The starboard wing of a survey drone needs its end closed and rounded off. Measured outboard from the wing joint, its 1 mm skins stop at x 900, and the finished wing must end at x 1,002 to give the 3,000 mm span. At x 900 the inside of the skins runs from y 71 to y 236, 12% thick with 3% camber. Inside, webs and nose strip stop at x 887.9. A 12 mm carbon tube at y 128, z 5.5 above the chord plane ends at x 900; it slides in the ribs, so this piece must hold it. Air load on the tip reaches 9 N at 3 g, and it gets knocked in the van. One for each aircraft, 60 a year.

The tip is curved in every direction, must be light and is made 60 times a year. PA12 powder printing suits that, and nylon takes knocks without cracking. It is filled and painted.

Outside, it starts flush with the skins. The leading edge sweeps back from y 70 to 161 while the trailing edge moves only from 237 to 222.5, so the corner that meets the air is rounded.

A spigot 12 mm long fits inside the skins with 0.4 mm all round for thick epoxy, and stops at the webs. Its wall is 1.2 mm. The body is hollow as far as x 971, with a wall that thins from about 2.6 to 1.6 mm; the last stretch is solid. The hollow opens through the spigot, so the powder falls out.

An 18 mm wide block inside the spigot holds the tube in a 12.2 mm bore, 12 mm deep. The tube is bonded here.

The model, in CadQuery:

```python
"""Starboard tip. Drawn for port, with x outboard from the wing joint, y aft from the wing root's leading edge and z up from the chord plane;
the last step mirrors it, so in the result outboard is -x."""

import math
import cadquery as cq

AHEAD = (0, -1, 0)
BOND = 0.1
SKIN_BED = 0.4
CHORD, THICK, CAMBER, SKIN, EDGE_LAND = 276, 0.12, 0.03, 1.0, 0.25
PANEL_L = 900
SWEEP, TIP_SWEEP, REAR_SWEEP = 43, 28, 40
TIP = ((925, 79, 232.5, 0.12), (950, 91, 229, 0.118), (971, 105, 226, 0.11), (987, 121, 224, 0.095), (997, 139, 222.5, 0.07), (1002, 162, 221.5, 0.03))  # x and section
TIP_SPAR_Y = 128
TIP_SPAR_Z = 5.5
TIP_SPAR_D = 12
SPIGOT_L = 12


def steps(a, b, count):
    return [a + (b - a) * k / count for k in range(count + 1)]


def wing_foil(x):
    """The outer wing's section (front, rear, thick), x from the wing joint."""
    q = x / PANEL_L
    return SWEEP * q + TIP_SWEEP * q ** 8, CHORD - REAR_SWEEP * q ** 3, THICK


def height(foil, y, side):
    """Upper (1) or lower (-1) face of a four-digit section."""
    front, rear, thick = foil
    chord = rear - front
    t = max((y - front) / chord, 0)
    half = 5 * thick * (0.2969 * math.sqrt(t) - 0.126 * t - 0.3516 * t ** 2 + 0.2843 * t ** 3 - 0.1036 * t ** 4)
    return chord * (5 * CAMBER * t * (1 - t) * (1 - 0.45 * t) + side * half) + side * EDGE_LAND * t


def flank(x, foil, side, offset, end, way=1):
    """One face of the section from the nose back to end (or forward, way -1), offset outward."""
    front, rear, _ = foil
    chord, reach, points = rear - front, end - front, []
    for u in steps(0, 1, 16):
        y = front + reach * u * u
        z = height(foil, y, side)
        if u:
            normal = cq.Vector(0, -side * (height(foil, y + 0.001, side) - z), side * 0.001).normalized()
        else:
            normal = cq.Vector(*AHEAD)
        points.append(cq.Vector(x, y + offset * (reach / chord * u * u) ** 4, z) + normal * offset)
    return cq.Edge.makeSpline(points[::way], parameters=list(range(len(points))))


def foil_wire(x, foil, offset, trim=0):
    """The section's outline, cut off square at trim ahead of its trailing edge."""
    end = foil[1] - trim
    upper = flank(x, foil, 1, offset, end)
    lower = flank(x, foil, -1, offset, end, -1)
    rear = cq.Edge.makeLine(upper.endPoint(), lower.startPoint())
    return cq.Wire.assembleEdges([upper, rear, lower])


def loft(wires, ruled=False):
    return cq.Workplane(obj=cq.Solid.makeLoft(wires, ruled))


def wing_inside(x0, x1, inset=SKIN_BED):
    return loft([foil_wire(x, wing_foil(x), -inset, 11) for x in steps(x0, x1, 2)])


def make_port_tip():
    root = wing_foil(PANEL_L)
    rows = [(PANEL_L + BOND, root)] + [(x, (front, rear, thick)) for x, front, rear, thick in TIP]
    hollow = [(PANEL_L - SPIGOT_L - 1, root, -1.6), (PANEL_L + 3, wing_foil(PANEL_L + 3), -1.6)] + [(x, foil, -0.6) for x, foil in rows[1:4]]

    z0 = height(root, TIP_SPAR_Y, -1) + 1
    z1 = height(root, TIP_SPAR_Y, 1) - 1
    spar_block = (
        cq.Workplane("XY", origin=(PANEL_L - SPIGOT_L, TIP_SPAR_Y, z0))
        .box(SPIGOT_L, 18, z1 - z0, centered=(False, True, False))
    )
    spar_hole = (
        cq.Workplane("YZ", origin=(PANEL_L - SPIGOT_L, TIP_SPAR_Y, TIP_SPAR_Z))
        .circle(TIP_SPAR_D / 2 + BOND)
        .extrude(SPIGOT_L + 1)
    )

    return (
        loft([foil_wire(x, foil, SKIN) for x, foil in rows])
        .union(wing_inside(PANEL_L - SPIGOT_L, PANEL_L + 1))
        .cut(loft([foil_wire(x, foil, offset, 22) for x, foil, offset in hollow], ruled=True))
        .union(spar_block)
        .cut(spar_hole)
    )


result = make_port_tip().mirror("YZ")
```
